Quarter-turn lock that ties a wheeled tray tower to a machine base. Distances run from the back of the base's socket floor toward the operator.

- The socket floor is 3 mm thick, with a slot 32 mm wide and 18 high. The shaft's end goes through and locks behind it after a quarter turn.
- A bush on the tower, from 337 to 401 mm, guides the shaft. Its first 41 mm have a 12.2 mm bore; beyond lies a spring round the shaft.
- A crank, from 403 to 425 mm, is pressed on by a D-shaped bore of 11.97 mm.
- The spring pushes the crank outward with about 100 N and so draws the tower home.
- The shaft must float 2 mm each way, as two welded frames scatter.
- Free radius round the axis: 16 mm up to 32 mm, then 30 mm.
- 600 a year.

A T-head does the locking. It is 26 x 12 mm, so it enters the 32 x 18 mm slot with 3 mm to spare all round. Turned upright, it overlaps the slot by (26 - 18) / 2 = 4 mm at each end. It needs that: play in the bush lets it droop by about 0.2 / 41 x 347 = 1.7 mm.

The head needs 26 mm, so I turn the shaft from 26 mm bright bar and leave the 328 mm between bush and socket at full size. It ends 2 mm short of the bush, which gives the outward float. Next to the head, an 11 mm neck, 7 mm long, spans the 3 mm floor with 4 mm to move.

In the bush the shaft is 12 mm. Its last 22 mm have a flat, 0.5 mm deep, that carries the crank's torque. C45 is ample: the neck bears 100 / 95 = 1 N/mm². The 12 mm part bears most, at the bush's mouth, where the 1.4 kg that overhang bend it: 13.7 N x 170 mm / 170 mm³ = 14 N/mm².

The model, in build123d:

```python
"""Lock shaft. A push and a quarter turn set its T-head across the slot of the base's dock socket, and it is drawn so turned.

Z points into the machine and Y down; the back of the socket's floor is at z = -160. The knurl under the pressed-on crank is left undrawn"""

from build123d import *

UP = (0, 0, 1)
BACK = (0, 1, 0)
RIGHT = (1, 0, 0)
MOULD_WALL = 3
BASE_Y = (-190, 1490)
SOCKET_DEPTH = 30
TOWER_Y = (-560, -90)
CART_T = 3
LOCK_D = 12
LOCK_BAR = 26


def both(half, middle=0):
    return middle - half, middle + half


def outline(*corners):
    """A closed sketch through (u, v) or (u, v, corner radius)."""
    with BuildSketch(mode=Mode.PRIVATE) as sketch:
        Polygon(*[c[:2] for c in corners], align=None)
        for u, v, radius in (c for c in corners if len(c) > 2 and c[2]):
            fillet(sketch.vertices().sort_by_distance((u, v, 0))[0], radius)
    return sketch.sketch


def rect(us, vs, radius=0):
    return outline((us[0], vs[0], radius), (us[1], vs[0], radius), (us[1], vs[1], radius), (us[0], vs[1], radius))


def disc(centre, d):
    with BuildSketch(mode=Mode.PRIVATE) as sketch:
        with Locations(centre):
            Circle(d / 2)
    return sketch.sketch


def flatted(d, centre=(0, 0)):
    """A round section of diameter d, with a flat 0.5 deep toward +v."""
    return disc(centre, d) & rect(both(d, centre[0]), (centre[1] - d, centre[1] + d / 2 - 0.5))


def prism(axis, span, *sketches, mode=Mode.ADD):
    """Extrudes sketches over a span of an axis. Their (u, v) are (y, z) for X, (x, z) for Y and (x, y) for Z."""
    plane, way = {"X": (Plane.YZ, RIGHT), "Y": (Plane.XZ, BACK), "Z": (Plane.XY, UP)}[axis]
    start = Pos(Vector(way) * min(span)) * plane.location
    extrude([start * face for sketch in sketches for face in sketch.faces()], abs(span[1] - span[0]), dir=way, mode=mode)


CART_FRONT = TOWER_Y[0]
LOCK_BUSH = (28, 60)
BUSH_SPIGOT = (24, CART_T + 1)
BUSH_Y = CART_FRONT + CART_T
LOCK_FLOAT = 2
CRANK_Y = (CART_FRONT - 25, BUSH_Y - BUSH_SPIGOT[1] - LOCK_FLOAT)
LOCK_SHOULDER_Y, LOCK_NECK_Y, LOCK_HEAD = BUSH_Y + LOCK_BUSH[1] + LOCK_FLOAT, (BASE_Y[0] + SOCKET_DEPTH - MOULD_WALL - 2 * LOCK_FLOAT, BASE_Y[0] + SOCKET_DEPTH), 10

head = (LOCK_NECK_Y[1], LOCK_NECK_Y[1] + LOCK_HEAD)
with BuildPart() as part:
    prism("Z", head, disc((0, 0), LOCK_BAR) & rect(both(LOCK_D / 2), both(LOCK_BAR)))
    prism("Z", (LOCK_SHOULDER_Y, LOCK_NECK_Y[0]), disc((0, 0), LOCK_BAR))
    prism("Z", LOCK_NECK_Y, disc((0, 0), LOCK_D - 1))
    prism("Z", (CRANK_Y[1], LOCK_SHOULDER_Y), disc((0, 0), LOCK_D))
    prism("Z", CRANK_Y, flatted(LOCK_D))

result = part.part
```
